This part carries a plug-in network card in a switch bay. Millimetres: x from the middle, y back from the face, z up from its lower edge.
- Its front stops on the chassis at y 3.5 and reaches z 39.
- Flare-in screw units (shank 4.75, flare 5.4): x ±35.3, z 31.3. M3 clearance: x ±25, z 31.5.
- A port cage, 57.25 x 9.45 outside, underside z 8.05, passes through the front. It takes 20 N cable loads; its earth fingers need 0.6 gaps. Latches 6.5 wide at x ±7.125, ±21.375 swing down to z 6.5.
- Board underside z 6.2, rear edge y 175, on 4 mm standoffs (holes 4.2) at (±25, 70), (±24.5, 150).
- Earth springs, 10 wide, grip 1 mm edges: x ±35, y 7 to 15, z 11.2.
- Light guides 3 wide, z 2.6 to 4.9, reach y 9.7 at x -26.5, -12.2, 2.0, 16.3.
- Bezel hooks 3.6 wide: x ±15 on top; x -19.35, 23.4 in the floor, catching at y 8.
- Bay: floor z 2, 73.2 wide.
- Cooling air enters above the cage.
- 60,000 a year.

Floor and front are one L of 1 mm galvanised steel, so loads on the board pass from its standoffs to the screw units without a joint. A progressive die suits 60,000 a year.

The cage's window does two jobs. At its ends the sill lies at z 8.05 and carries the cage, with 0.2 mm of play above and beside it. Between the ends the edge steps back 0.6 mm for the fingers. Four notches go down to z 6.2 for the latches.

Above the window, 34 square holes of 3 mm at 4 mm pitch let air in and leave webs at least as wide as the sheet is thick. Ears reach x ±38.8 to hold the screw units.

Cheeks folded back at x ±35 give the side springs their edges, each with a 1.5 mm slot for the hooks. Slots through the lower bend pass the light guides and the bezel's hooks. At the rear, two lips rise at 22 degrees to lead the floor into the bay.

The model, in CadQuery:

```python
"""Tray."""

from math import cos, radians, sin, tan
import cadquery as cq

PITCH = 14.25
PORT_H = 8.95
PORT_X = [(k - 1.5) * PITCH for k in range(4)]
CAGE_T = 0.25
CAGE_X = 2 * PITCH
PORT_Z = 0.5
TOP_FINGERS = 14
FINGER_PITCH = PITCH / 4
CAGE_GAP = 0.6
CAGE_PLAY = 0.2
T, R = 1, 0.8
WALL_Y, TOP_Z, TRAY_Z = 2.5, 39, 2.2
TRAY_X, TRAY_L, EAR_X, EAR_Z = 35, 175.5, 38.8, 19.5
LIP_L, LIP_ANGLE, LIP_X = 6, 22, 24.5
CHEEK_Z, CHEEK_H = 11.2, 13
VENT, VENT_PITCH, VENT_ROWS = 3, 4, ((31.7, 10), (27.5, 10), (22.5, 14))
TIE_X = 25
TIE_Z = 31.5
CLIP_W = 10
CLIP_L = 8
CLIP_SLOT = 4.5
CLIP_SLOT_W = 1.5
M3_CLEAR = 3.2
STANDOFF_D, STANDOFF_L = 4.2, 4
BOARD_T = 1.6
BOARD_Z = TRAY_Z + STANDOFF_L
DECK = BOARD_Z + BOARD_T
FOOT_X = 24.5
FOOT_Y = 150
FRONT_SCREWS = [(-25, 70), (25, 70)]
REAR_SCREWS = [(-FOOT_X, FOOT_Y), (FOOT_X, FOOT_Y)]
NOTCH_W = 6.8
NOTCH_Z = 6.2
WINDOW_Z = DECK + PORT_Z + PORT_H / 2
HOOK_X = 15
HOOK_W = 3.6
HOOK_Y = 8
HOOK_L = 2.6
LED_X = [x - 5.1 for x in PORT_X]
LOW_HOOK_X = [LED_X[0] + PITCH / 2, LED_X[3] + PITCH / 2]
GUIDE_W, GUIDE_H, GUIDE_Z = 3, 2, TRAY_Z + 0.4
GUIDE_RISE = 0.3
LED_Y = 8.7
CAPTIVE_X = 35.3
CAPTIVE_Z = 31.3
SHANK_D = 4.75
FLARE_D = 5.4


def front(y):
    """Workplane for (x, z) at depth y; it faces the viewer."""
    return cq.Workplane("XZ", origin=(0, y, 0))


def rounded(width, height, radius, low=False):
    """Rectangle with round corners, centred or standing on its low side."""
    return (
        cq.Sketch()
        .push([(0, height / 2 if low else 0)])
        .rect(width, height)
        .reset()
        .vertices()
        .fillet(radius)
        .reset()
    )


def bent(outer, inner):
    """Section of a sheet between its outer and inner skins, rounded at each bend."""
    section = cq.Sketch().polygon([*outer, *reversed(inner), outer[0]])
    for skin, radius in ((outer, R + T), (inner, R)):
        for corner in skin[1:-1]:
            section = section.reset().vertices(cq.NearestToPointSelector(corner)).fillet(radius)
    return section.reset()


def strip(outer, inner, width):
    """A bent section in (y, z), drawn out evenly along x."""
    return cq.Workplane("YZ").placeSketch(bent(outer, inner)).extrude(width / 2, both=True)


def lean(start, length, angle):
    return start[0] + length * cos(radians(angle)), start[1] + length * sin(radians(angle))


def port_window(width, height):
    """Opening round the cage, with a notch under each latch tongue."""
    return (
        front(WALL_Y + T)
        .pushPoints([(0, WINDOW_Z)])
        .placeSketch(rounded(width, height, 0.5))
        .extrude(T)
        .pushPoints([(x, NOTCH_Z) for x in PORT_X])
        .placeSketch(rounded(NOTCH_W, 3, 0.5, low=True))
        .extrude(T)
    )


def cage_window():
    """The cage's mouth rests on the sill at its two ends, and is boxed in at the corners; between them the edge steps back for the fingers."""
    w, h = 2 * CAGE_X + CAGE_T, PORT_H + 2 * CAGE_T
    return (
        port_window(TOP_FINGERS * FINGER_PITCH + 1, h + 2 * CAGE_GAP)
        .pushPoints([(0, WINDOW_Z)])
        .placeSketch(rounded(w + 2 * CAGE_GAP, 2 * FINGER_PITCH, 0.3))
        .extrude(T)
        .pushPoints([(0, WINDOW_Z - h / 2)])
        .placeSketch(rounded(w + 2 * CAGE_PLAY, h + CAGE_PLAY, CAGE_PLAY, low=True))
        .extrude(T)
    )


floor, flat = TRAY_Z + T / 2, WALL_Y + T + R
wall_x, cheek_end = TRAY_X - T - R, WALL_Y + CLIP_SLOT + CLIP_L

tray = strip(
    [(WALL_Y, TOP_Z), (WALL_Y, TRAY_Z), (TRAY_L - 1, TRAY_Z)],
    [(WALL_Y + T, TOP_Z), (WALL_Y + T, TRAY_Z + T), (TRAY_L - 1, TRAY_Z + T)],
    2 * (wall_x - T),
)
tray = tray.union(
    cq.Workplane("XY", origin=(0, flat + 2, TRAY_Z))
    .placeSketch(rounded(2 * TRAY_X, TRAY_L - flat - 3, 1, low=True))
    .extrude(T)
)

# ears
tray = tray.union(
    front(WALL_Y + T)
    .pushPoints([(0, EAR_Z)])
    .placeSketch(rounded(2 * EAR_X, TOP_Z - EAR_Z, 1.5, low=True))
    .extrude(T)
)

# cheeks for the side springs
x = TRAY_X - T
cheeks = bent(
    [(-TRAY_X, cheek_end), (-TRAY_X, WALL_Y), (TRAY_X, WALL_Y), (TRAY_X, cheek_end)],
    [(-x, cheek_end), (-x, WALL_Y + T), (x, WALL_Y + T), (x, cheek_end)],
)
tray = tray.union(
    cq.Workplane("XY", origin=(0, 0, CHEEK_Z)).placeSketch(cheeks).extrude(CHEEK_H / 2, both=True)
)

# lead-in lips
lip_w = TRAY_X - 2.5 - LIP_X
lip_end = lean((TRAY_L, floor), LIP_L, LIP_ANGLE)
mitre = T / 2 * tan(radians(LIP_ANGLE / 2))
lip = strip(
    [(TRAY_L - 2, TRAY_Z), (TRAY_L + mitre, TRAY_Z), lean(lip_end, T / 2, LIP_ANGLE - 90)],
    [(TRAY_L - 2, TRAY_Z + T), (TRAY_L - mitre, TRAY_Z + T), lean(lip_end, T / 2, LIP_ANGLE + 90)],
    lip_w,
)
for side in (1, -1):
    tray = tray.union(lip.translate((side * (LIP_X + lip_w / 2), 0, 0)))

# openings in the wall
vents = [((k - (count - 1) / 2) * VENT_PITCH, z) for z, count in VENT_ROWS for k in range(count)]
tray = tray.cut(cage_window())
tray = tray.cut(front(WALL_Y + T).pushPoints(vents).placeSketch(rounded(VENT, VENT, 0.5)).extrude(T))
tray = tray.cut(
    front(WALL_Y + T).pushPoints([(-TIE_X, TIE_Z), (TIE_X, TIE_Z)]).circle(M3_CLEAR / 2).extrude(T)
)
tray = tray.cut(
    front(WALL_Y + T)
    .pushPoints([(-HOOK_X, TOP_Z), (HOOK_X, TOP_Z)])
    .placeSketch(rounded(HOOK_W + 0.4, 6, 0.5))
    .extrude(T)
)
tray = (
    tray.copyWorkplane(cq.Workplane("ZX", origin=(0, WALL_Y + T, 0)))
    .pushPoints([(CAPTIVE_Z, CAPTIVE_X), (CAPTIVE_Z, -CAPTIVE_X)])
    .cskHole(SHANK_D, FLARE_D, 90, depth=T)
)

# ways through the bend for light guides and hooks
way_h = GUIDE_Z - TRAY_Z + GUIDE_H + GUIDE_RISE + 0.3
ways = (
    cq.Workplane("XY", origin=(0, 0, TRAY_Z))
    .pushPoints([(x, 0) for x in LED_X])
    .placeSketch(rounded(GUIDE_W + 0.6, LED_Y + GUIDE_H / 2 + 0.3, 0.5, low=True))
    .extrude(way_h)
    .pushPoints([(x, 0) for x in LOW_HOOK_X])
    .placeSketch(rounded(HOOK_W + 0.4, flat + 0.5, 0.4, low=True))
    .extrude(way_h)
    .pushPoints([(x, HOOK_Y) for x in LOW_HOOK_X])
    .placeSketch(rounded(HOOK_W + 0.4, HOOK_L + 0.4, 0.2, low=True))
    .extrude(way_h)
    .pushPoints(FRONT_SCREWS + REAR_SCREWS)
    .circle(STANDOFF_D / 2)
    .extrude(way_h)
)
tray = tray.cut(ways)

# slots for the side springs
tray = tray.cut(
    cq.Workplane("XY", origin=(0, WALL_Y + CLIP_SLOT - CLIP_SLOT_W / 2, CHEEK_Z))
    .pushPoints([(-TRAY_X, 0), (TRAY_X, 0)])
    .box(2 * T, CLIP_SLOT_W, CLIP_W + 0.4)
)

result = tray
```
